Two of these parts, parallel and 34 mm apart, join the end plates of a pipette's screw drive and stop its slide from turning with the screw. Taking the floor of the lower plate's seat as zero, the upper seat's floor is at 191 mm; each seat is 5 mm H7 and 3 mm deep, with a 2.7 mm hole running on through the plate's last 3 mm, and tools can reach between the plates. Acetal bushes of 5.1 mm bore and 20 mm length run between 61 and 126 mm, and an ejector slider with 5.2 mm holes between 19 and 37 mm, for 125,000 cycles a year; the screw's torque reaches 60 N mm, ejection pulls the plates apart with up to 56 N shared by the pair, the air is that of a laboratory at 20 to 24 °C, and 6,000 parts are needed yearly.

Straightness and a smooth running surface matter most here, and ground 5 mm bar brings both, so only the ends and one cross hole need machining. Stainless 303 cuts and taps freely and needs no plating.

The torque puts 60 N mm / 34 mm = 1.8 N sideways on each rod. Over the 185 mm between the plates, that bends a 5 mm rod by at most 0.04 mm at mid-span.

The rod is 191 mm long, so it meets both seat floors and sets the plates' spacing. Each end is tapped M2.5, 8 mm deep, for a screw through the plate. Chamfers of 0.6 mm lead the ends into the close seats.

A pin through a 1.5 mm cross hole holds the rod against its screws, where pliers would mark it. The hole is 12 mm from the upper end, beyond the thread and clear of the bushes. Tension there is 28 N / 12 mm² = 2.3 MPa.

CAD program (CadQuery, mm):

```python
"""Guide rod."""

import cadquery as cq

M25 = 2.5
Z_SHOULDER = 12
REGISTER_H = 2
HOME, STROKE, BLOW_OUT, IDLE, EJECT = 1, 25, 4, 1, 14  # 314 uL: the air cushion stretches under 300 uL of liquid
CONTACT = HOME + STROKE + BLOW_OUT + IDLE
TRAVEL = CONTACT + EJECT
SEAL_T = 1
SEAT_T = 1.5
SEAL_SPRING = dict(wire=1, outer=9.5, active_coils=2.5, free_length=12.5, fitted_length=8)  # 26 N, against 7 N of drag
PLATE_T = 6
GUIDE_D = 5
GUIDE_SEAT = 3
GUIDE_CHAMFER = 0.6
ROD_TAP = 8
TOMMY_D = 1.5
TOMMY_AT = 12
TUBE_L = 58
SLIDER_T = 4
EJECTOR_SPRING = dict(wire=0.4, outer=6, active_coils=14, free_length=43, fitted_length=30)
SCREW_L = 115
NUT_SPIGOT = 2
Z_SEAL = Z_SHOULDER + 3
Z_SPRING = Z_SEAL + SEAL_T + SEAT_T
Z_BASE = Z_SPRING + SEAL_SPRING["fitted_length"] - REGISTER_H
Z_SLIDER = Z_BASE + PLATE_T + EJECTOR_SPRING["fitted_length"]
Z_TUBE = Z_SLIDER + SLIDER_T + CONTACT
Z_DECK = Z_TUBE + TUBE_L
Z_MOTOR = Z_DECK - NUT_SPIGOT - TRAVEL + SCREW_L
GUIDE_L = Z_MOTOR - Z_BASE - 2 * (PLATE_T - GUIDE_SEAT)

d = GUIDE_D
length = GUIDE_L
thread = M25
edge = GUIDE_CHAMFER

tommy = cq.Workplane("XZ").center(0, length - TOMMY_AT).circle(TOMMY_D / 2).extrude(d, both=True)

rod = (
    cq.Workplane("XY")
    .circle(d / 2)
    .extrude(length)
    .edges("%CIRCLE")
    .chamfer(edge)
    .faces(">Z")
    .workplane()
    .hole(thread, ROD_TAP)
    .faces("<Z")
    .workplane()
    .hole(thread, ROD_TAP)
    .cut(tommy)
)

result = rod
```
